Owners must reach the floor brush by hand, yet rugs must stay out of it. Design the removable plate round its mouth.

Datum: floor under the robot's middle; x forward, y left, z up.

- Brush: radius 19, axis x -28, z 19, from y -85 to 71; cut back to radius 13 over 6 mm at y -45 and 31.
- Brush unit: underside z 7, edges at x -58 and -2.2, ends at y -94.7 and 78.5. Each edge has 14 mm wide catches, top at z 17, at y -47.5 and 33.5.
- Loose bearing block, y -85.4 to -91.6, bottom z 7: hold it from below and from the right.
- Rubber scraper behind the brush: x -51.8 to -46.2, y -85 to 71, top face z 5.
- Chassis opening: x -68.7 to 1.5, y -97.3 to 83.5.

Keep 3 mm off the floor. It meets rug edges at 0.3 m/s. 60,000 a year.

Snap hooks and a thin frame suit moulded ABS. The plate is 3.5 mm thick and rides 3.5 mm above the floor; its outer edge is bevelled at 45° so that rug edges slide under.

The mouth is 158 × 46 mm, and its rear 6 mm is the scraper's seat. Two ribs, 3 mm wide, cross it where the brush is cut back. They keep rugs out and stay 0.5 mm clear of the brush.

Four hooks, 10 mm wide and 1.3 mm thick, reach up to the catches. Their barbs are 0.6 mm, with backs at 45°, so a pull frees them. Bending one costs 1.5 × 1.3 × 0.6/10² = 1.2% strain. Two finger holes, 26 × 5.4 mm, give the grip. The bevel leaves the rim behind them only 1.5 mm wide and 2.6 mm deep, tapering to an edge. Freeing a hook takes about 14 N, which would stress that rim alone to 14 × 26/8/0.64 = 71 MPa, and ABS yields near 40 MPa. So a ridge stands on the rim behind each hole, 1.4 mm wide and 1.5 mm high, and runs 3 mm past the hole's ends; that gives 14 × 26/8/2.1 = 22 MPa and leaves the bevel whole for rug edges. Windows under the barbs let the mould form them without slides.

The plate runs under the bearing block, and a lug stands 0.2 mm to its right.

The model, in build123d:

```python
"""Brush guard."""

from functools import cache
from build123d import *

DRAFT = 0.6
ROLLER = (-28, 19)
ROLLER_Y = (-85, 71)
TUNNEL_Y = (-92, 72.5)
DECK_Z = 7
GUARD_X, GUARD_Y, GUARD_Z, MOUTH_X, GUARD_RIBS, GUARD_LATCHES, CATCH_Z = (-66.7, 0), (-96.5, 82.5), 3.5, (-52, -6), (-45, 31), (-47.5, 33.5), 17
HOOK_BARB = 0.6  # its back slopes at 45 degrees, so that a pull frees it
ACROSS = Plane.XZ  # x forward, y up, z toward the right side


def rect(x0, x1, y0, y1, r=0):
    with BuildSketch() as sketch:
        with Locations(((x0 + x1) / 2, (y0 + y1) / 2)):
            RectangleRounded(abs(x1 - x0), abs(y1 - y0), r) if r else Rectangle(abs(x1 - x0), abs(y1 - y0))
    return sketch.sketch


def outline(*corners):
    """A polygon; a third number rounds that corner."""
    if sum(a[0] * b[1] - b[0] * a[1] for a, b in zip(corners, corners[1:] + corners[:1])) < 0:
        corners = corners[::-1]
    with BuildSketch() as sketch:
        Polygon(*[c[:2] for c in corners], align=None)
        for corner in corners:
            if len(corner) == 3 and corner[2]:
                fillet(sketch.vertices().sort_by_distance((*corner[:2], 0))[0], corner[2])
    return sketch.sketch


def pad(sketches, z0, z1, draft=DRAFT, on=Plane.XY, mode=Mode.ADD):
    """Extrudes from z0 to z1 over a plane; the draft narrows it toward z1."""
    solids = []
    for sketch in sketches if isinstance(sketches, list) else [sketches]:
        for face in sketch.faces():
            face = face if face.normal_at().Z > 0 else -face
            rise = (0, 0, abs(z1 - z0))
            solid = Solid.extrude_taper(face, rise, draft) if draft else Solid.extrude(face, rise)
            solids.append(on.location * Pos(0, 0, z0) * (solid if z1 > z0 else solid.mirror(Plane.XY)))
    if mode != Mode.PRIVATE:
        add(solids, mode=mode)
    return solids


def pocket(sketches, z0, z1, draft=DRAFT, on=Plane.XY):
    pad(sketches, z0, z1, draft, on, Mode.SUBTRACT)


def block(sketches, z0, z1, on=Plane.XY, mode=Mode.ADD):
    return pad(sketches, z0, z1, 0, on, mode)


def cut(sketches, z0, z1, on=Plane.XY):
    pad(sketches, z0, z1, 0, on, Mode.SUBTRACT)


DECK_FLANGE_X = (-58, -2.2)


def hook_section(root, catch, thickness):
    """A snap hook whose face is u = 0, with a ramp on both sides of its barb."""
    crest = catch + HOOK_BARB
    return [(0, root), (0, catch), (HOOK_BARB, crest), (HOOK_BARB, crest + 0.3), (-0.4, crest + 2.2), (0.2 - thickness, crest + 2.2), (-thickness, root)]


def guard_hooks():
    """For each hook: the face of the deck's catch, the way to the barb, and its y."""
    return [(x, way, y) for x, way in ((DECK_FLANGE_X[0] - 0.05, 1), (DECK_FLANGE_X[1] + 0.05, -1)) for y in GUARD_LATCHES]


def guard_windows():
    """Under the barbs, for the mould's steel."""
    return [rect(x - way * 0.12, x + way * 1.6, y - 5.2, y + 5.2) for x, way, y in guard_hooks()]


@cache
def make_brush_guard():
    mouth_y = (ROLLER_Y[0] - 1, ROLLER_Y[1] + 1)
    with BuildPart() as guard:
        pad(rect(*GUARD_X, *GUARD_Y, 4), DECK_Z, DECK_Z - 1.2)
        pad(rect(GUARD_X[0] + 0.1, GUARD_X[1] - 0.1, GUARD_Y[0] + 0.1, GUARD_Y[1] - 0.1, 3.9), DECK_Z - 1.2, GUARD_Z, 45)
        cut(rect(MOUTH_X[0] + 6, MOUTH_X[1], *mouth_y, 1), 0, DECK_Z)
        cut(rect(MOUTH_X[0], MOUTH_X[1], *mouth_y, 1), 0, GUARD_Z + 1.5)  # the scraper's seat
        block([rect(MOUTH_X[0] + 6, MOUTH_X[1] + 1, y - 1.5, y + 1.5) for y in GUARD_RIBS], GUARD_Z, GUARD_Z + 2)
        block([rect(MOUTH_X[0] + 5, MOUTH_X[0] + 7, y - 1.5, y + 1.5) for y in GUARD_RIBS], GUARD_Z + 1.5, DECK_Z)
        cut([rect(GUARD_X[0] + 1.5, DECK_FLANGE_X[0] - 1.8, y - 13, y + 13, 1) for y in GUARD_LATCHES], 0, DECK_Z)  # finger holes
        pad([rect(GUARD_X[0], GUARD_X[0] + 1.4, y - 16, y + 16) for y in GUARD_LATCHES], DECK_Z, DECK_Z + 1.5)  # ridges that stiffen the rim for the pull
        block([rect(-56, -48, y0, y0 + 1.4) for y0 in (GUARD_Y[0] + 0.2, GUARD_Y[1] - 3.8)], DECK_Z, DECK_Z + 2)  # locate it sideways
        pad(rect(ROLLER[0] - 10, ROLLER[0] + 10, TUNNEL_Y[0] + 0.2, TUNNEL_Y[0] - 2), DECK_Z, ROLLER[1] - 4)  # keeps the bearing block in
        for x, way, y in guard_hooks():
            block(outline(*[(x + way * u, z) for u, z in hook_section(DECK_Z - 1, CATCH_Z, 1.3)]), -y - 5, -y + 5, ACROSS)
        pocket(guard_windows(), GUARD_Z, CATCH_Z)
    return guard.part


result = make_brush_guard()
```
